- One of the two outer layers of a pillar that supports a drone's arm inside its case. The cheeks keep the arm from rolling sideways.
- Datum: top of the floor foam, and the aircraft's centre, measured outward along the arm.
- Between the cheeks stands a 25 mm middle layer, 426.5 high, on which the 22 mm arm rests.
- Leads leave the arm's underside from 410 to 430 out.
- A motor of 46 mm diameter hangs at 485, with its parked propeller across the arm. Their lowest point is about 379 up.
- A foam saddle in the lid comes down from 350 to 400 out, and its tips must find support beside the arm.
- The case wall's lining is at 525.5.
- The aircraft's landing skid lies across the arm's direction, just above the floor foam; its fitting reaches 345 out.
- Two pillars share a 7 kg aircraft in 3 g jolts: 103 N each, in any direction.
- 240 a year.

Support is needed close to the motor, yet the motor, its blades and the leads must hang free. That decides the outline. I rout it from foam, which is soft on the carbon arm and glues to the floor and the middle layer.

The top is 431.5 mm high, 5 mm above the middle layer. This makes a shallow groove that locates the arm but lets it lift straight out.

The flat top runs from 350 to 398 mm, under the lid's saddle, and stops 12 mm before the leads. From there the edge slopes down to 281.5 mm high at 505 mm, passing more than 30 mm below the motor and blades.

The foot is the full 155 mm long. Each cheek is 50 mm thick, so with the middle layer the pillar stands 125 mm wide against sideways jolts.

The model, in CadQuery:

```python
"""Pillar cheek. x runs outward from its inner face, which is 350 from the aircraft's centre; y is up from the top of the floor foam, z through the thickness."""

import cadquery as cq

PANEL = 5  # faced birch plywood
LEG = 1.5
FLOOR_FOOT_H = 25  # two feet and the wheels keep the ball corners off the floor
BASE_Z = FLOOR_FOOT_H - LEG  # underside of the box
FLOOR_FOAM = 10
FLOOR_Z = BASE_Z + LEG + PANEL + FLOOR_FOAM  # what the skids stand on
PILLAR_IN, PILLAR_TOP_W, PILLAR_OUT = 350, 48, 505
PILLAR_Z, PILLAR_KNEE_Z = BASE_Z + 448, BASE_Z + 298
CHEEK = 50
thickness = CHEEK

wide, knee = PILLAR_OUT - PILLAR_IN, PILLAR_KNEE_Z - FLOOR_Z
result = (
    cq.Workplane("XY")
    .polyline([(0, 0), (wide, 0), (wide, knee), (PILLAR_TOP_W, PILLAR_Z - FLOOR_Z), (0, PILLAR_Z - FLOOR_Z)])
    .close()
    .extrude(thickness)
)
```
